In the joint of a chair's folding tablet, a cast support turns on a cast block. Something must keep the two castings from rubbing, and must slide evenly, since its friction helps to hold the tablet. Datum: the block's flat disc, on the pivot axis.

1. The disc is 39 mm across. From it rises a journal, 14.4 mm thick at the root and slightly tapered.
2. The support's hub has a 16.8 mm bore and is 5.5 mm thick. Its underside must run 1 mm above the disc.
3. Springs clamp the hub down with about 1,050 N, and that force must reach the faces that slide.
4. A 6 mm stop ball sits half in the disc, its centre 14 mm from the axis and 0.5 mm up, and must reach into a groove in the support.
5. The part must stay still on the block while the support turns 180°.
6. Dry, no greasing; 20,000 a year.

Acetal slides dry against a casting and moulds accurately in thin walls. One moulding serves both surfaces: a 1 mm flange, 39 mm across, carries the clamping force, and a sleeve guides the bore.

The flange covers the whole disc. Even after the support's groove is taken off, 1,050 N spreads to under 2 MPa.

The sleeve is 16.6 mm outside and 14.6 inside, so it goes between journal and hub with a little play on both sides. It ends 5.5 mm above the disc, while the hub's top is at 6.5. The springs therefore press on the hub and never on the sleeve's end.

The ball passes through a 6.2 mm hole in the flange. Since the ball is also seated in the block, it keys the bush and no separate catch is needed. The sleeve has half a degree of draft, and the mould parts under the flange.

CAD program (CadQuery, mm):

```python
"""Swivel bush. The support turns on it; the stop ball, in its flange, holds it to the block."""

import cadquery as cq

FLANGE_T = 1
DISC_D = 39
SLEEVE_BORE = 14.6
SLEEVE_D = 16.6
BALL_D = 6
BALL_R = 14
HUB_T = 5.5

flange = (
    cq.Workplane("XY")
    .circle(DISC_D / 2)
    .moveTo(0, BALL_R)
    .circle(BALL_D / 2 + 0.1)
    .extrude(FLANGE_T)
)
sleeve = cq.Workplane("XY").circle(SLEEVE_D / 2).extrude(HUB_T, taper=0.5)
bore = cq.Workplane("XY").circle(SLEEVE_BORE / 2).extrude(HUB_T, taper=0.5)

result = flange.union(sleeve).cut(bore)
```
